Design the rib that holds a drone's wing to shape 990 mm from the aircraft's centre. The chord there is 450 mm and the section about 40 mm deep, between ASA skins of 1 mm above and 0.8 mm below. From the leading edge and the skins' parting plane, a carbon spar of 20 mm diameter crosses 128 mm aft and 8 mm up. Five foam webs, 3 mm thick, run along the span at 90, 156, 218, 280 and 346 mm, and must cross the rib. Each reaches from skin to skin, but is slotted from below where it meets the rib, up to just under 9 mm from its top edge. A strip behind the leading edge fills the first 8 mm. In the left wing, which has the most wiring, a data cable passes the rib 70 mm aft, and the leads of the servo, antenna and light 175 to 188 mm aft, all 5 to 12 mm up. In a 3.5 g gust the rib passes about 25 N from skins to spar. At -40 °C the skins shrink some 4.5 mm along the spar at this station. Two wings an aircraft make 400 ribs a year.

Skins that creep 4.5 mm along the spar decide both the material and the fit. The rib is bonded to the skins, so it is ASA like them and shrinks with them. The spar hole is 20.2 mm, which lets the rib slide on the tube and still pass its 25 N.

A flat outline suits laser cutting, from 2 mm sheet. It is smaller than the skins' inside by a 0.15 mm bond line. The nose is cut off 8.5 mm behind the leading edge to clear the strip, and the tail ends where the rib would be only about 3 mm high.

Five notches, 3.2 mm wide and 9 mm deep, are open at the top, so the webs drop in from above once the ribs stand in the lower skin. Four windows, one ahead of the notches and three between them, save mass and leave a rim of about 5 mm or more along the skins. The wiring passes through the first two. The area round the spar stays solid.

The model, in build123d:

```python
"""Outer rib B.

Drawn flat in (y, z), which are the solid's X and Y: y runs aft, with the leading edge at y = 22, and z up from the skins' parting plane.
The code for hinges and the aileron serves other ribs, and cuts nothing here.
"""

import math
from build123d import *

GLUE = 0.15  # bond line under a skin
BOND = GLUE / 2
HALF_SPAN, KINK_X, WING_Z = 2000, 670, 70
ROOT_EDGES, TIP_EDGES = (10, 505), (60, 370)
WING_WALL, EDGE_HALF = {1: 1, -1: 0.8}, 1.1
WING_FOIL = {1: (0.04, (0.14, 0.078), 0.42, 0.72, 0.128), -1: (0.02, (0.04, 0.028), 0.17, 0.35, 0.035)}
RIB_T = 2
OUTER_RIBS = (850, 990)
HINGE_RIBS = (1124, 1320, 1516, 1712, 1908)
SPAR_Y, SPAR_Z = 150, 8
INNER_SPAR = (32, 30, 86, 856)
OUTER_SPAR = (20, 18, 700, 1930)
WING_WEBS = {112: HINGE_RIBS[2], 178: HINGE_RIBS[3], 240: HINGE_RIBS[1], 302: HINGE_RIBS[3], 368: HINGE_RIBS[0]}  # station: the rib that it ends on
WEB_T = 3
WEB_NOTCH = 9
WING_LAP = 8
AILERON_DEPTH, HORN_X = 72, 1499
HINGE_ROD = 3
PIN_PLAY = 0.03
HINGE_BUSH = (4.5, HINGE_ROD + PIN_PLAY, 3)  # bonded into its rib with the aileron's rod in it, which lines it up
HORN_HOLE = (-12, -14)
SERVO_ARM = 13
ARM_X = 4
SERVO_LUGS = ((-17, -26.5), (-17, 11.5))


def solve(function, low, high):
    """Where a rising function passes zero."""
    for _ in range(40):
        middle = (low + high) / 2
        low, high = (middle, high) if function(middle) < 0 else (low, middle)
    return middle


def foil_poles(foil, edges, side, inset=0):
    """Poles (y, z) of an aerofoil side's curved front, then the end of its flat at the trailing edge."""
    nose, (shoulder_y, shoulder_z), lead, flat, slope = foil
    front, chord = edges[0], edges[1] - edges[0]
    poles = [(front + inset, BOND), (front + inset, nose * chord - 0.55 * inset),
             (front + shoulder_y * chord + 0.3 * inset, shoulder_z * chord + EDGE_HALF - 1.15 * inset),
             *((y, EDGE_HALF - inset + slope * (edges[1] - y)) for y in (front + lead * chord, front + flat * chord, edges[1] - inset))]
    return [(y, side * z) for y, z in poles]


def foil_z(foil, edges, side, y, inset=0):
    *curve, end = foil_poles(foil, edges, side, inset)
    if y >= curve[-1][0]:
        return end[1] + side * foil[4] * (end[0] - y)
    point = lambda t, axis: sum(math.comb(4, k) * t ** k * (1 - t) ** (4 - k) * pole[axis] for k, pole in enumerate(curve))
    return point(solve(lambda t: point(t, 0) - y, 0, 1), 1)


def wing_edges(x):
    part = max(x - KINK_X, 0) / (HALF_SPAN - KINK_X)
    return tuple(root + part * (tip - root) for root, tip in zip(ROOT_EDGES, TIP_EDGES))


def wing_z(x, y, side, inset=0):
    return foil_z(WING_FOIL[side], wing_edges(x), side, y, inset)


def way(place, local=(0, 0, 1)):
    return tuple((place * Pos(local)).position - place.position)


def opposite(place, flip="y"):
    """The same place on the right side, for a piece that is symmetric across its own axis `flip`."""
    mirrored = lambda v, sign=1: Vector(-v[0], v[1], v[2]) * sign
    return Plane(origin=mirrored(tuple(place.position)), x_dir=mirrored(way(place, (1, 0, 0)), -1 if flip == "x" else 1),
                 z_dir=mirrored(way(place), -1 if flip == "z" else 1)).location


def polar(radius, angle):
    return radius * math.cos(math.radians(angle)), radius * math.sin(math.radians(angle))


WING = Pos(0, 0, WING_Z)
SWEEP = math.degrees(math.atan((ROOT_EDGES[1] - TIP_EDGES[1]) / (HALF_SPAN - KINK_X)))


class Control:
    """A control surface with its linkage, on the left side. `hinge` lies on the hinge line at the horn: x outboard, y aft along the flat underside."""

    def __init__(self, panel, horn_x, edge, sweep, depth, slopes, servo_y, servo_z, servo_side, wall):
        self.ledge = wall + GLUE
        above, below = (math.degrees(math.atan(slope / math.cos(math.radians(sweep)))) for slope in slopes)
        self.half_angle = (above + below) / 2
        self.length = depth * math.cos(math.radians(sweep))
        self.nose = polar(self.length, self.half_angle)[1] + EDGE_HALF
        self.level = (slopes[0] - slopes[1]) * depth / 2
        self.plan = Pos(horn_x, edge - depth, 0) * Rot(0, 0, -sweep)
        self.in_panel = self.plan * Pos(0, 0, self.level) * Rot(below, 0, 0)
        self.hinge = panel * self.in_panel
        self.under = self.hinge * Pos(0, 0, -self.nose)
        self.cover = self.under * Pos(0, servo_y, 0)
        self.cover_plan = self.plan * Pos(0, polar(servo_y, below)[0] + polar(self.nose, below)[1], 0)
        self.servo_in_cover = Pos(servo_side * ARM_X, 0, servo_z) * Rot(0, 180 * (servo_side > 0), 0)
        self.servo = self.cover * self.servo_in_cover
        self.output = self.cover * Pos(servo_side * ARM_X, 0, servo_z) * Rot(0, 0, 180 * (servo_side > 0))
        self.lugs = [(servo_side * (ARM_X - x), y, servo_z) for x, y in SERVO_LUGS]
        run, fall = HORN_HOLE[0] - servo_y, HORN_HOLE[1] - (servo_z - SERVO_ARM)
        self.link_length = math.hypot(run, fall)
        self.link = self.cover * Pos(0, 0, servo_z - SERVO_ARM) * Rot(math.degrees(math.atan2(fall, run)), 0, 0)
        self.link_end = self.link * Pos(0, self.link_length, 0) * Rot(0, 0, 180)

    def both_flaps(self):
        return [self.hinge, opposite(self.hinge * Rot(-self.half_angle, 0, 0), "z") * Rot(self.half_angle, 0, 0)]


AILERON = Control(WING, HORN_X, wing_edges(HORN_X)[1], SWEEP, AILERON_DEPTH, (WING_FOIL[1][4], WING_FOIL[-1][4]), -104, 9.5, -1, WING_WALL[-1])


def foil_outline(foils, edges, end, insets=None):
    """A whole aerofoil in (y, z), cut off square at the station `end`."""
    insets = insets or {1: 0, -1: 0}
    nose = edges[0] + max(insets.values())
    with BuildSketch() as outline:
        with BuildLine():
            sides = [foil_poles(foils[side], edges, side, insets[side])[:-1] for side in (1, -1)]
            for poles in sides:
                Bezier((nose, 0), (nose, poles[1][1]), *poles[2:])
            Polyline(sides[0][-1], *((end, foil_z(foils[side], edges, side, end, insets[side])) for side in (1, -1)), sides[1][-1])
        make_face()
    return outline.sketch


SLOT = 0.1  # play at each side of a web in its notch


def between(x0, x1, y0, y1, mode=Mode.ADD, radius=0):
    """A rectangle between two corners, in the sketch being drawn."""
    with Locations(((x0 + x1) / 2, (y0 + y1) / 2)):
        if radius:
            RectangleRounded(abs(x1 - x0), abs(y1 - y0), radius, mode=mode)
        else:
            Rectangle(abs(x1 - x0), abs(y1 - y0), mode=mode)


RIB_FIT = {side: wall + GLUE for side, wall in WING_WALL.items()}


def rib_outline(foils, edges, fit, bays, web):
    """A rib that ends where it gets thin, lightened between the stations of each bay."""
    level = lambda y, side: foil_z(foils[side], edges, side, y, fit[side])
    end = round(solve(lambda y: 3.2 - level(y, 1) + level(y, -1), sum(edges) / 2, edges[1]))
    with BuildSketch() as outline:
        add(foil_outline(foils, edges, end, fit))
        for front, rear in bays:
            with BuildSketch(mode=Mode.PRIVATE) as bay:
                Polygon(*((y, level(y, side) - side * web) for y, side in ((front, -1), (rear, -1), (rear, 1), (front, 1))), align=None)
                fillet(bay.vertices(), 2)
            add(bay.sketch, mode=Mode.SUBTRACT)
    return outline.sketch


def hinge_eye(at, radius):
    """Ends the rib being drawn in an eye, where it meets a flap."""
    between(at[0] - 11, at[0] + 200, -30, 30, Mode.SUBTRACT)
    between(at[0] - 12, at[0], at[1] - radius + 0.7, at[1] + radius - 0.7)
    with Locations(at):
        Circle(radius)


def crossing(x, y):
    """The level at which a web's slot meets a rib's notch."""
    return wing_z(x, y, 1, RIB_FIT[1]) - WEB_NOTCH


x = OUTER_RIBS[1]

edges, hinge = wing_edges(x + RIB_T / 2), (wing_edges(x)[1] - AILERON_DEPTH, AILERON.level)
spar = INNER_SPAR[0] if x < INNER_SPAR[3] else OUTER_SPAR[0]
at = lambda part: edges[0] + part * (edges[1] - edges[0])
first, *rest = WING_WEBS
bays = [(at(0.07), first - 7), *((a + 7, min(b - 7, at(0.74), edges[1] - 108)) for a, b in zip(rest, rest[1:]))]
with BuildPart() as rib:
    with BuildSketch():
        add(rib_outline(WING_FOIL, edges, RIB_FIT, [bay for bay in bays if bay[1] - bay[0] > 14], 5))
        between(0, edges[0] + WING_LAP + 0.5, -40, 40, Mode.SUBTRACT)
        with Locations((SPAR_Y, SPAR_Z)):
            Circle(spar / 2 + 0.1, mode=Mode.SUBTRACT)
        for y, end in WING_WEBS.items():
            if x < end:
                between(y - WEB_T / 2 - SLOT, y + WEB_T / 2 + SLOT, crossing(x, y), 60, Mode.SUBTRACT)
        if x in HINGE_RIBS[1:-1]:
            hinge_eye(hinge, 5)
        if x in HINGE_RIBS:
            with Locations(hinge):
                Circle(HINGE_BUSH[0] / 2 + GLUE, mode=Mode.SUBTRACT)
    extrude(amount=RIB_T / 2, both=True)

result = rib.part
```
